The foot carries a 37 kg robot arm on a steel deck. Origin: the arm's axis on the deck's face.

Below, the deck has four M8 threads, 20 deep, on Ø170 at 45°, and two Ø8 dowels that stand out 8 mm on the same circle at 0° and 180°. Above, the base joint's output flange enters with a spigot Ø133.9 from z = 65 to its shoulder at z = 79.5. It has twelve radial M5 threads at z = 72, the first at 15°, and a Ø3 pin at 0°, z = 77. A rubber band 15 wide, for a seat of Ø144.6, covers the screws. From z = 80 a Ø150 housing turns. At 90° a connector with an M20 thread 14 long and a Ø28 flange sits at z = 30, its seat 84 from the axis; its wires go up the middle.

Tilting moment is up to 280 N m at rest and 440 N m at peak, torque up to 433 N m. Workshop air, splashes. 150 a year.

The load runs from a Ø134 spigot out to bolts on Ø170, so a cone suits it: Ø200 at the deck, Ø149 under the band. I turn it from thick 6061 tube with a straight bore of 134, which leaves the middle free for the wires.

Four pockets milled into the cone give the M8 heads a floor 12 mm thick, and 9.5 mm of wall stays behind each. At 20 N m a bolt pulls about 12.5 kN, so friction holds 4 × 12,500 × 0.15 × 0.085 = 637 N m against 433. One dowel fits a round hole; the other has a slot 2 mm longer along the radius, so that it only clocks the foot.

At the top the socket's wall is 5.3 mm, with countersunk holes for the radial screws and a notch for the pin. A flat Ø30 seat takes the connector. The foot is painted on the outside only. Its underside, bore, top face, holes and the floors under the bolt heads stay bare, and so must the deck's face under it: 0.06 mm of paint a side would take 0.12 mm from the spigot's play of 0.1 mm, and paint between clamped faces creeps and lets the bolts slacken.

The model, in build123d:

```python
"""Foot."""

import math
from types import SimpleNamespace as Sizes
from build123d import *

SHOULDER_Z, SHOULDER_OFFSET = 168, 180  # J2 above the deck; the upper arm beside J1
RATIO = 100
EFFICIENCY = 0.65
CLEAR = {2: 2.4, 2.5: 2.9, 3: 3.4, 4: 4.5, 5: 5.5, 6: 6.6, 8: 9}
SUNK_HEAD = 2.24  # ISO 10642: head over thread
SINK = 0.2  # countersunk heads lie this far under a round face
FIT = 0.04
FLOAT = 0.02
LEAD_IN = 0.5
INDEX = Sizes(d=3, long=8, proud=3.5, at=2.5, notch=4.5, hole=5)  # the pin that clocks each seam, each motor carrier and the saddle
SEAM_GAP = 0.5  # between a band and the housing that turns beside it
LARGE_SEAM = Sizes(d=148, band=149, seat=144.6, bore=134, width=15, n=12, m=5, screw=16)
CAP_LIP = Sizes(step=1, thick=1.4, deep=2.6, seat=4, play=0.3, draft=0.8)  # it stands in the housing, which so takes a knock on the cap
SEAL = Sizes(high=4, wide=3, back=0.8, lip=0.3, squeeze=0.1)  # springless lip seal in the housing's mouth; it runs greased on the flange's hard anodised skirt
SEAL_GAP, SKIRT = 0.2, 5
PILOT = 2
INPUT_PROUD = 7
ROTOR_OVER = 2
WINDING_GAP = 1.5
FLOOR, BEARING_WIDTH = 10, 7  # the motor carrier's rear wall
PILLAR_M = 3
PLATE, BOARD = 3, 1.6
LEGS = Sizes(first=50, last=84, screw_angle=75, step=1.5, screw=16, grip=11, window=12, undercut=1.5)  # the encoder plate stands on three legs, centred on the motor carrier
PAD = Sizes(wide=8, thick=1.5, squeezed=1.2)  # it leads the transistors' heat into the encoder plate, and so to carrier and housing
READER = Sizes(long=16, wide=6, high=3, holes=11, m=2, screw=5, gap=0.5)
RING_HIGH = 2.5
RING_HUB = 4
XT60 = Sizes(name="XT60", amps=30, wide=15.6, high=8.4, long=12, wall=0.8, rows=(4.2,), pins=(16.35,), pin=2.4, ways=2, pitch=7.2, enter=7.5, tail=8, cups=6, latch=0, grams=(4, 3.5), hole=2.7, pegs=None)
MEGA_FIT = Sizes(name="Mega-Fit", amps=23, wide=17.8, high=12.6, long=14.8, wall=0.8, rows=(3.4, 9.1), pins=(15.9, 21.4), pin=1.2, ways=3, pitch=5.7, enter=10, tail=10, cups=0, latch=4.5, grams=(6, 5),
                 hole=1.8, pegs=Sizes(d=3, behind=8.6, pitch=11.4))
TRUNK = Sizes(name="Trunk", plug=XT60, core=3.4, bend=11, aside=12.5, window=(-8.5, 6.5, 8.5), colours=("black", "red"))  # 4 mm2, base to elbow


def joint_sizes(**given):
    """One size of joint, with the heights of its stack worked out."""
    j = Sizes(**given)
    gear, motor = j.gear, j.motor
    j.rated = min(gear.average, math.floor(motor.torque * RATIO * EFFICIENCY + 0.01))
    j.room = j.d - 2 * j.wall
    j.register = j.room + 2 * CAP_LIP.step
    j.register_z = round(j.cut - j.register / 2 * math.tan(math.radians(j.slant)) - CAP_LIP.seat)
    j.mouth = gear.flange + 2 * SEAL_GAP
    j.seal_seat = gear.flange + 1
    j.skirt = j.seal_seat - 2 * SEAL.high
    j.seal_z = -j.out + SKIRT - SEAL.wide
    j.spigot_z = -j.out - SEAM_GAP  # where the next link's socket begins
    j.output_z = -j.out - PILOT
    j.face_z = -j.out - j.seam.width  # the output flange's outer face
    j.seat_z = j.output_z + gear.above
    j.ledge_z = j.seat_z + j.carrier.flange
    j.input_z = j.seat_z + gear.below + INPUT_PROUD
    j.rotor_z = j.input_z + 1
    j.stack_z = j.rotor_z + ROTOR_OVER
    j.rotor_end = j.stack_z + motor.stack + ROTOR_OVER
    j.floor_z = j.stack_z + motor.stack + motor.ends + WINDING_GAP
    j.bearing_z = j.floor_z
    j.brake_z = j.floor_z + FLOOR
    j.leg_z = j.brake_z - LEGS.step
    j.shaft_end = j.brake_z + j.brake.long + 0.5 + RING_HUB
    j.track_z = j.shaft_end + 0.5 + RING_HIGH
    j.plate_z = j.track_z + READER.gap + READER.high
    j.board_z = j.plate_z + PLATE + j.pillars[0]
    j.land_z = j.board_z - PAD.squeezed
    j.boss_z = j.board_z + BOARD + j.pillars[1]
    j.tube_end = j.plate_z + j.steady.wide
    j.tracks = (j.steady.d / 2 + 11, j.steady.d / 2 + 3.5)  # motor encoder, output encoder
    j.plate_d = j.pillar_circle + 9
    j.leg_bore = j.brake.d + 2
    j.leg_m = min(PILLAR_M, j.brake.m)
    j.cable_r = max((j.carrier.d + j.bus.branch.core) / 2 + 1.2, j.plate_d / 2 + 1.4 * j.bus.branch.core)  # the harness bends clear of the board's rim
    return j


LARGE = joint_sizes(
    name="Large", d=150, out=88, top=92, cut=61, slant=18, blend=8, seam=LARGE_SEAM, branch=SHOULDER_OFFSET - 88 - SEAM_GAP - LARGE_SEAM.width, crown=0.6,
    wall=4, cap_wall=2.8, ledge=12, tube=28, tube_bore=24, bus=Sizes(branch=TRUNK, bore=TRUNK, inlet=(36, 6), outlet=31), pillar_circle=99, pillars=(5, 15),
    gear=Sizes(size=32, flange=142, thick=11, circle=132, n=12, m=5, screw=30, body=115, below=32.5, above=25, bore=36, shaft=44, output=97, out_circle=72, out_screw=12, out_grip=6,
               input=54, in_circle=45, in_n=6, in_m=4, in_screw=30, in_grip=25, grams=(2700, 900, 400), average=281, peak=433, speed=150),
    motor=Sizes(d=115, stack=25, ends=6.5, rim=2.8, gap_d=87, bore=72, slots=24, poles=28, torque=4.3, rpm=2500, amps=24, grams=(549, 370, 367), wire=2.4),
    carrier=Sizes(flange=6, sleeve=122, d=121), shaft=Sizes(shoulder=37.4, flats=33, bore=30),
    bearing=Sizes(name="6807", bore=35, d=47, wide=BEARING_WIDTH, land=3.8, grams=27), steady=Sizes(name="6706", bore=30, d=37, wide=4, land=3, grams=8),
    brake=Sizes(d=88, long=22, circle=78, m=4, screw=25, grip=18, torque=4, watts=12, grams=(620, 50)),
    bridge=Sizes(r=24, pitch=6), plug=MEGA_FIT, header=(38.5, 10, 90), wave=0.6)
FOOT = Sizes(d=200, rim=8, high=SHOULDER_Z + LARGE.spigot_z, circle=170, m=8, screw=30, pad=12, pocket=8.5, flank=50, dowel=8, dowel_long=16, slot=2,
             socket_z=30, socket_m=20, plug_m=23, socket_seat=30, socket_r=84)
DOWN = (Align.CENTER, Align.CENTER, Align.MAX)
ALONG_X, FLIP = Rot(0, 90, 0), Rot(180, 0, 0)


def polar(r, angle):
    return r * math.cos(math.radians(angle)), r * math.sin(math.radians(angle))


def bolt_circle(d, n, z, start=0, down=False):
    """Places on a circle at height z; their z looks out of the face."""
    return [Pos(*polar(d / 2, start + 360 * k / n), z) * (FLIP if down else Pos()) for k in range(n)]


def radial(d, n, z, start=None):
    """Places round a drum; their z looks outward."""
    return [Rot(0, 0, (180 / n if start is None else start) + 360 * k / n) * Pos(d / 2, 0, z) * ALONG_X for k in range(n)]


def chamfered(points):
    """(diameter, z) corners of a turned outline; a third number chamfers that corner."""
    out = []
    for k, (d, z, *size) in enumerate(points):
        if not size:
            out.append((d, z))
            continue
        for other in (points[k - 1], points[(k + 1) % len(points)]):
            dr, dz = (other[0] - d) / 2, other[1] - z
            share = size[0] / math.hypot(dr, dz)
            out.append((d + 2 * dr * share, z + dz * share))
    return out


def section(points):
    """Half section for a revolve about z."""
    with BuildSketch(Plane.XZ) as half:
        Polygon(*[(d / 2, z) for d, z in chamfered(points)], align=None)
    return half.sketch


def drill(places, d, depth):
    with Locations(*[at * Pos(0, 0, SINK) for at in places]):
        Cylinder(d / 2, depth + SINK, align=DOWN, mode=Mode.SUBTRACT)


def countersink(places, m, depth):
    across = SUNK_HEAD * m + 4 * SINK
    drill(places, CLEAR[m], depth)
    with Locations(*[at * Pos(0, 0, SINK) for at in places]):
        Cone(m / 2, across / 2, (across - m) / 2, align=DOWN, mode=Mode.SUBTRACT)


def socket_holes(seam, z):
    """The radial screws of a socket whose band is centred at z."""
    return radial(seam.seat, seam.n, z)


def socket_notch(seam, rim):
    """The notch for the index pin that clocks the seam. rim: the middle of the socket's end, with z looking out."""
    with Locations(rim * Pos((seam.bore + seam.seat) / 4, 0)):
        Box(seam.seat - seam.bore, INDEX.d + FIT, INDEX.notch, align=DOWN, mode=Mode.SUBTRACT)


def foot_outline():
    seat = FOOT.high - LARGE_SEAM.width
    return [(LARGE_SEAM.bore, 0, LEAD_IN), (FOOT.d, 0, LEAD_IN), (FOOT.d, FOOT.rim), (LARGE_SEAM.band, seat), (LARGE_SEAM.seat, seat), (LARGE_SEAM.seat, FOOT.high), (LARGE_SEAM.bore, FOOT.high, LEAD_IN)]


def foot_bolts(z):
    return bolt_circle(FOOT.circle, 4, z, 45)


def foot_dowels(z, down=False):
    return bolt_circle(FOOT.circle, 2, z, 0, down)


def foot_pocket(reach=40):
    """Flank's end, root's ends and flank's end of a bolt pocket, about its bolt; x points outward."""
    root, way = polar(FOOT.pocket, 90 + FOOT.flank), polar(reach, FOOT.flank)
    far = (root[0] + way[0], root[1] + way[1])
    return far, root, (root[0], -root[1]), (far[0], -far[1])


FOOT_SOCKET = radial(2 * FOOT.socket_r, 1, FOOT.socket_z, 90)[0]
FOOT_SEAM = socket_holes(LARGE_SEAM, FOOT.high - LARGE_SEAM.width / 2)

a, b, c, d = foot_pocket()
with BuildPart() as part:
    revolve(section(foot_outline()), Axis.Z)
    with BuildSketch(mode=Mode.PRIVATE) as pocket:
        with BuildLine():
            Polyline(c, d, a, b)
            ThreePointArc(b, (-FOOT.pocket, 0), c)
        make_face()
    with BuildSketch(Plane.XY.offset(FOOT.pad)):
        with PolarLocations(FOOT.circle / 2, 4, 45):
            add(pocket.sketch)
    extrude(amount=FOOT.high, dir=(0, 0, 1), mode=Mode.SUBTRACT)
    drill(foot_bolts(FOOT.pad), CLEAR[FOOT.m], FOOT.pad)
    hole, slot = foot_dowels(0, True)
    drill([hole], FOOT.dowel, FOOT.dowel_long / 2 + 1)
    with BuildSketch():  # the second dowel only clocks the foot
        with Locations(tuple(slot.position)):
            SlotCenterToCenter(FOOT.slot, FOOT.dowel + FLOAT)
    extrude(amount=FOOT.dowel_long / 2 + 1, mode=Mode.SUBTRACT)
    drill([FOOT_SOCKET * Pos(0, 0, 20)], FOOT.socket_seat, 20)
    drill([FOOT_SOCKET], FOOT.socket_m, 20)
    countersink(FOOT_SEAM, LARGE_SEAM.m, 7)
    socket_notch(LARGE_SEAM, Pos(0, 0, FOOT.high))

result = part.part
```
